- Job: carries the round eye of a toy robot's head between two flat brackets.
- Datum: axis of the front bracket pin, midway between the brackets. X backward, Y up, Z across.
- Brackets: inner faces at Z = ±4.1 mm. Two 4.8 mm pins run across through both, at X 0 and X 8, Y 0.
- Eye: a 24 mm dish whose back is at X = −4.1. It is held by a snap pin along X at Y 8, Z 0.
- Every pin needs a 4.9 mm hole, 7.8 mm long, counterbored 6.2 × 0.8 mm at both ends.
- Load: a child's 30 N push on the dish, at worst on its rim, 12 mm from its centre.
- Use: indoors, built and taken apart by hand.
- Need: 60,000 a year.

Two pins run across and one runs forward, so the piece is a two-hole beam with a third hole set square above the first. A push on the dish's top rim acts 20 mm above the bracket pins: 30 × 20 = 600 N mm, or 75 N on each pin at 8 mm spacing. Both bracket holes are therefore needed.

A neck 7.2 mm wide and 6.8 mm thick joins the upper hole to the beam. At Y 4 it bends with 30 × 16 = 480 N mm, about 8 MPa, which is low for ABS. The neck lies 0.5 mm inside the beam's faces, so only the beam meets the brackets. The beam is 7.8 mm thick in the 8.2 mm gap.

It is injection moulded. The upper hole lies across the mould's opening, so two slides form it and meet at its 4.9 mm waist, with draft both ways.

The model, in CadQuery:

```python
"""Eye holder. Two pin holes along Z, and over the first a third along X."""

import math
import cadquery as cq

M = 8  # hole pitch, one module
THICK = 7.8  # a beam along its holes
WIDE = 7.4  # a beam across its holes
HOLE = 4.9  # standard pin hole, at its waist
CBORE, CBORE_DEPTH = 6.2, 0.8
TUBE = 7.3  # the wall round a hole, between the pockets
POCKET_WIDE, POCKET_DEEP = 5, 3.2
EDGE = 0.3  # a beam's broken edge, which shows as the seam between two beams
DRAFT = 0.6
SLOPE = math.tan(math.radians(DRAFT))


def pin_hole():
    """The standard counterbored pin hole along Z, drafted both ways from its waist."""
    land = THICK / 2 - CBORE_DEPTH
    half = [(HOLE / 2 + land * SLOPE, land), (CBORE / 2, land), (CBORE / 2 + SLOPE, land + 1), (0, land + 1)]
    return (
        cq.Workplane("XZ")
        .polyline([(r, -z) for r, z in half[::-1]] + [(HOLE / 2, 0)] + half)
        .close()
        .revolve(360, (0, 0), (0, 1))
    )


def pockets():
    """The two waisted pockets between neighbouring holes, which lie half a module to each side along X."""
    waist = M / 2 - TUBE / 2
    corner = M / 2 - math.sqrt((TUBE / 2) ** 2 - (POCKET_WIDE / 2) ** 2)
    return (
        cq.Workplane("XY", origin=(0, 0, -THICK / 2))
        .moveTo(-corner, -POCKET_WIDE / 2)
        .lineTo(corner, -POCKET_WIDE / 2)
        .threePointArc((waist, 0), (corner, POCKET_WIDE / 2))
        .lineTo(-corner, POCKET_WIDE / 2)
        .threePointArc((-waist, 0), (-corner, -POCKET_WIDE / 2))
        .close()
        .extrude(POCKET_DEEP, taper=DRAFT)
        .mirror("XY", union=True)
    )


def beam_blank(count):
    """One straight arm along X, with its edges broken."""
    return (
        cq.Workplane("XY")
        .slot2D((count - 1) * M + WIDE, WIDE)
        .extrude(THICK / 2, both=True, taper=DRAFT)
        .faces("<Z or >Z")
        .edges()
        .chamfer(EDGE)
    )


beam = beam_blank(2).cut(pockets()).translate((M / 2, 0, 0))

neck = (
    cq.Workplane("XY")
    .center(0, M / 4)
    .slot2D(M / 2 + WIDE - 0.2, WIDE - 0.2, 90)
    .extrude(THICK / 2 - 0.5, both=True, taper=DRAFT)
)

eye = cq.Workplane("YZ").center(M, 0).circle(WIDE / 2).extrude(THICK / 2, both=True)

result = (
    beam.union(neck)
    .union(eye)
    .cut(pin_hole())
    .cut(pin_hole().translate((M, 0, 0)))
    .cut(pin_hole().rotate((0, 0, 0), (0, 1, 0), 90).translate((0, M, 0)))
)
```
